The right side of a free-standing catering machine needs a removable cover that also lets in cooling air.

Datum: y rearward from the front panel's face, z up from the floor, in mm. The cover's outer face is 254 from the machine's middle.

- Front: a 1 mm gap between the frame post and the front panel's return, which reaches back to y = 31.
- Top: the deck's turned-down edge ends at z = 1,533. Bottom: z = 125.
- Rear: posts end at y = 661. M5 screws shared with the rear panels enter them from behind, 16 in from the outer face, at z = 160, 660, 740, 1,130 and 1,500.
- One M5 screw into the sill at (597, 176). The sill lies against the cover's inside from z = 128 to 188.
- A drawer 46 × 16 passes at (460, 1,043).
- Air: 0.2 m³/s at 4 m/s or less, within y 100 to 420, z 150 to 650. The nearest moving part is 150 behind; ISO 13857 applies.
- Washed daily; 300 a year.

The front gap sets the sheet at 1 mm. I take stainless 304, which needs no paint under daily washing. The panel is turret-punched, because its many like openings suit one tool, and then folded once.

The front edge stays flat and tucks 15 mm behind the front panel's return, so it needs no screws. A 28 mm flange at the rear takes the five shared screws, and one more holds the foot. The top stops 0.5 mm below the deck's edge.

The vent has 5 × 22 slots of 45 × 14. The sill hides all but 2.8 mm of the lowest row's height, and the 0.067 m² left open passes 0.2 m³/s at 3.0 m/s. For slots between 12 and 20 mm the standard asks 120 mm to moving parts, and there are 150. Webs of 13 and 6.4 mm remain between the slots. The drawer's window is 50 × 20, which stays within the same class when the drawer is out.

CAD program (FreeCAD, mm):

```python
"""Right panel, drawn with x as the brief's y (rearward) and y as its z (up); the outer face is on z = 0."""

import math

import FreeCAD as App
import Part
from FreeCAD import Vector

SHEET = 1
HALF, DEPTH, FLOOR, TOP = 255, 662, 125, 1560
DECK_EDGE = 27
SLOT, SLOT_PITCH = (45, 14), (58, 20.4)
SIDE_VENT = ((260, 398), (5, 22))
SIDE_SCREW = (597, 176)
REAR_SCREWS = {"lower": (160, 660), "upper": (740, 1130, 1500)}
HATCH_AT = (460, 1056)
WINDOW = (50, 20)
WINDOW_Z = 1044
TUBE = 30
FRAME_X = HALF - 2 * SHEET
POST_X = FRAME_X - TUBE / 2
FRONT_Y = SHEET + TUBE / 2
FLANGE = 28


def cutter(x, y, size):
    """A box through the sheet, centred on x, y."""
    return Part.makeBox(size[0], size[1], 10, Vector(x - size[0] / 2, y - size[1] / 2, -5))


# The sheet and its rear flange, bent with an inside radius of SHEET
bend = Vector(DEPTH - 2 * SHEET, FLOOR, -2 * SHEET)
diagonal = Vector(math.sqrt(0.5), 0, math.sqrt(0.5))
p1 = Vector(FRONT_Y, FLOOR, 0)
p2 = Vector(DEPTH - 2 * SHEET, FLOOR, 0)
p3 = Vector(DEPTH, FLOOR, -2 * SHEET)
p4 = Vector(DEPTH, FLOOR, -FLANGE)
p5 = Vector(DEPTH - SHEET, FLOOR, -FLANGE)
p6 = Vector(DEPTH - SHEET, FLOOR, -2 * SHEET)
p7 = Vector(DEPTH - 2 * SHEET, FLOOR, -SHEET)
p8 = Vector(FRONT_Y, FLOOR, -SHEET)
profile = Part.Wire([
    Part.LineSegment(p1, p2).toShape(),
    Part.Arc(p2, bend + diagonal * (2 * SHEET), p3).toShape(),
    Part.LineSegment(p3, p4).toShape(),
    Part.LineSegment(p4, p5).toShape(),
    Part.LineSegment(p5, p6).toShape(),
    Part.Arc(p6, bend + diagonal * SHEET, p7).toShape(),
    Part.LineSegment(p7, p8).toShape(),
    Part.LineSegment(p8, p1).toShape(),
])
panel = Part.Face(profile).extrude(Vector(0, TOP - DECK_EDGE - 0.5 - FLOOR, 0))

(vent_x, vent_y), (columns, rows) = SIDE_VENT
vent = [
    cutter(
        vent_x + (i - (columns - 1) / 2) * SLOT_PITCH[0],
        vent_y + (j - (rows - 1) / 2) * SLOT_PITCH[1],
        SLOT,
    )
    for i in range(columns)
    for j in range(rows)
]
window = cutter(HATCH_AT[0], WINDOW_Z, WINDOW)
side_screw = Part.makeCylinder(5.5 / 2, 40, Vector(*SIDE_SCREW, -20))
rear_screws = [
    Part.makeCylinder(5.5 / 2, 10, Vector(DEPTH - 5, z, POST_X - HALF + SHEET), Vector(1, 0, 0))
    for z in REAR_SCREWS["lower"] + REAR_SCREWS["upper"]
]

result = panel.cut(vent + [window, side_screw] + rear_screws)
Part.show(result)
```
